This plate carries the fork bars of a 1.5 t truck and slides sideways with them. Heights count from the lower bar's bottom edge, y from the centre.

- Front: 16 mm thick bars at heights 0 to 100 and 307 to 407, the lower one open from y -45 to 45. Fork hooks need the outer 16 mm of each free behind, out to y ±320. Each fork pulls the upper bar with 10 kN, as close in as y 120.
- Forks go on at the centre: an 80 mm wide hook rises to height 28.
- Rear: slide hooks at y ±260. The upper pair is welded on at heights 360 to 385; the lower pair takes M12 screws at height 28.5, y ±236 and ±284.
- Shift cylinder: two level lugs on the rear, y -428 to -352, heights 409 to 424 and 456 to 471, with an upright pin at y -390; up to 21 kN sideways.
- Backrest: M10 screws into the ends, y ±440, heights 275 and 402.
- A camera looks through y ±150, heights 140 to 285.

150 a year.

Fork pull between the slide hooks is the main load: 10 kN x 140 mm = 1.4 kN m. A 20 mm plate leaves a strip 100 mm high above the window, which alone would see 210 MPa. Welded to the 16 mm bar it works as 36 mm and sees about 65. So I take 20 mm S355, cut by laser, then drilled and tapped.

The strip below the window needs its bar too. The forks push the lower bar back with the same 10 kN each. If that bar is open over its full height at the centre, only 82 x 20 mm of plate is left above the notch. It would see 256 MPa, too much beside the welds at the bar's inner ends for a load that comes with every pallet. But the forks' hook needs the opening only up to height 28. So I ask the lower bar's designer for one piece, 880 x 100 x 16 mm, with the plate's notch in it: 90 mm wide, up to height 34. Welded to the plate along its top, it brings the strip down to about 93 MPa. Between fork and slide hook that weld carries 10 kN x 16,000 mm3 / 389,000 mm4 = 411 N/mm, so I ask for a throat of 6 mm, which sees about 69 MPa. The plate stands 16 mm above the bar's top, room enough for this weld. The truck's model still has two short bars, and with those the plate must not be used.

The plate spans heights 16 to 385. Below, that just frees the bar's lip; above, it leaves 6 mm more, so that the weld stays clear of the fork hooks.

The window is 740 x 169 mm, wider than the camera needs, which saves weight at the truck's front. A notch 90 mm wide lets the forks' lower hooks in.

Two ears rise to height 482. Both take the upper backrest screws, and the right one also carries the cylinder's lugs. The M10 threads in the ends leave 5 mm of plate on either side.

CAD program (build123d, mm):

```python
"""Shifter plate. z counts from the truck's floor: the brief's height 0 is z = 935. x runs from the plate's rear face toward the forks."""

from build123d import *

SIDES = (-1, 1)  # right, left
Y = Vector(0, 1, 0)
CUT = Mode.SUBTRACT
HEAVY = 20
BEAD = 6  # the room that a fillet weld with a 4 mm throat takes
SHIFTER_X, SHIFTER_Y = 1802, 440
LIP = 16
BAR_Z = (935, 935 + 407)
SHIFTER_Z = (BAR_Z[0] + LIP, BAR_Z[1] - LIP - BEAD)  # the upper bar's weld lies below the lip
HOOK_Y = 260
HOOK_BACK = 25
HOOK_SCREWS = (-24, 24)
SHIFT_Z = 1375
SHIFT_EAR_Z = SHIFT_Z + 42  # top of the ears; the right one carries the shift cylinder's lugs
BACKREST_SCREWS = (1210, 1337)


def seat(at, way, across=None):
    """A place whose z axis points along way."""
    return Plane(origin=at, x_dir=across, z_dir=way).location


def spot(place, *at):
    return (place * Pos(*at)).position


def rect(u0, u1, v0, v1, radius=0, mode=Mode.ADD):
    with Locations(((u0 + u1) / 2, (v0 + v1) / 2)):
        if radius:
            RectangleRounded(abs(u1 - u0), abs(v1 - v0), radius, mode=mode)
        else:
            Rectangle(abs(u1 - u0), abs(v1 - v0), mode=mode)


def holes(diameter, spots):
    with Locations(*spots):
        Circle(diameter / 2, mode=CUT)


def boss(diameter, at, way, long, mode=Mode.ADD):
    with Locations(seat(Vector(at) + way * (long / 2), way)):
        Cylinder(diameter / 2, long, mode=mode)


def bores(diameter, spots, way, deep):
    for at in spots:
        boss(diameter, at, way, deep, CUT)


HOOKS = [Pos(SHIFTER_X, s * HOOK_Y, z) * Rot(turn, 0, 0) for z, turn in ((SHIFTER_Z[1] - HOOK_BACK, 0), (SHIFTER_Z[0] + HOOK_BACK, 180)) for s in SIDES]

z0, z1 = SHIFTER_Z
with BuildPart() as plate:
    with BuildSketch(Plane.YZ):
        rect(-SHIFTER_Y, SHIFTER_Y, z0, z1)
        for s in SIDES:
            rect(s * (SHIFTER_Y - 100), s * SHIFTER_Y, z1 - 40, SHIFT_EAR_Z, 10)
        rect(70 - SHIFTER_Y, SHIFTER_Y - 70, z0 + 100, z1 - 100, 20, CUT)
        rect(-45, 45, z0 - 20, z0 + 18, 5, CUT)  # the forks' lower hooks pass here; the one-piece lower bar needs the same notch
        holes(12, [tuple(spot(hook, 0, v, HOOK_BACK / 2))[1:] for hook in HOOKS[2:] for v in HOOK_SCREWS])
    extrude(amount=HEAVY)
    for s in SIDES:
        bores(10, [(HEAVY / 2, s * SHIFTER_Y, z) for z in BACKREST_SCREWS], Y * -s, 23)
        bores(8.5, [(HEAVY / 2, s * SHIFTER_Y, z) for z in BACKREST_SCREWS], Y * -s, 29)

result = plate.part
```
